Once a stator slot is wound, its mouth must be shut so that no turn can work out towards a rotor 0.12 mm from the pole faces. The slot is lined with 0.25 mm film, 60 mm long, whose two lips leave a 2.4 mm opening; just behind the lips the lined slot is 9.5 mm wide, and only 0.25 mm of depth is free before the coils begin. The closure goes in lengthwise from one end, must overlap each lip by at least 2 mm to insulate a 200 V winding, and is later soaked in varnish at up to 110 °C service; 18,000 a year.

With 0.25 mm of depth to spare, a shaped wedge would take room from the coils. A flat strip of 0.25 mm polyester laminate, class F, fills that depth exactly, and a steel-rule die cuts it in one stroke.

The strip is 8.5 mm wide. That leaves 0.5 mm at each flank for sliding it in, and it still laps each lip by about 3 mm if it lies centrally. Pushed fully to one side, it keeps more than 2.5 mm on the other.

It is 60 mm long, the same as the liner, so the closed slot keeps its insulation right to the ends. The lips hold it from the front and the coils from behind, and varnish then bonds it in place. It needs no folds, holes or notches.

The part in OpenSCAD (millimetres):

```openscad
// Outer slot wedge.

$fn = 96;

LEAD_IN = 0.5;
POLES = 18;
SHEET = 0.5;
SHEETS = 110;
STACK = SHEETS * SHEET;
OUTER_SHOE = 59.8;  // radius
OUTER_POLE = 11;    // width
LINER_T = 0.25;
LINER_OUT = 2.5;
POLE_PITCH = 360 / POLES;

// Half the width of a winding slot at x along its middle line.
function slot_half_width(pole, x, lining = 0) =
    x * tan(POLE_PITCH / 2) - (pole / 2 + lining) / cos(POLE_PITCH / 2);

LINER_L = STACK + 2 * LINER_OUT;

wedge_radius = OUTER_SHOE + 1.5 * LINER_T;

// It lies behind the liner's lips, laps each by 2 mm or more, and shuts the slot's mouth.
wedge_size = [
    2 * (slot_half_width(OUTER_POLE, wedge_radius, LINER_T) - LEAD_IN),
    LINER_L
];

module strip() {
    linear_extrude(LINER_T)
        square(wedge_size, center = true);
}

strip();
```
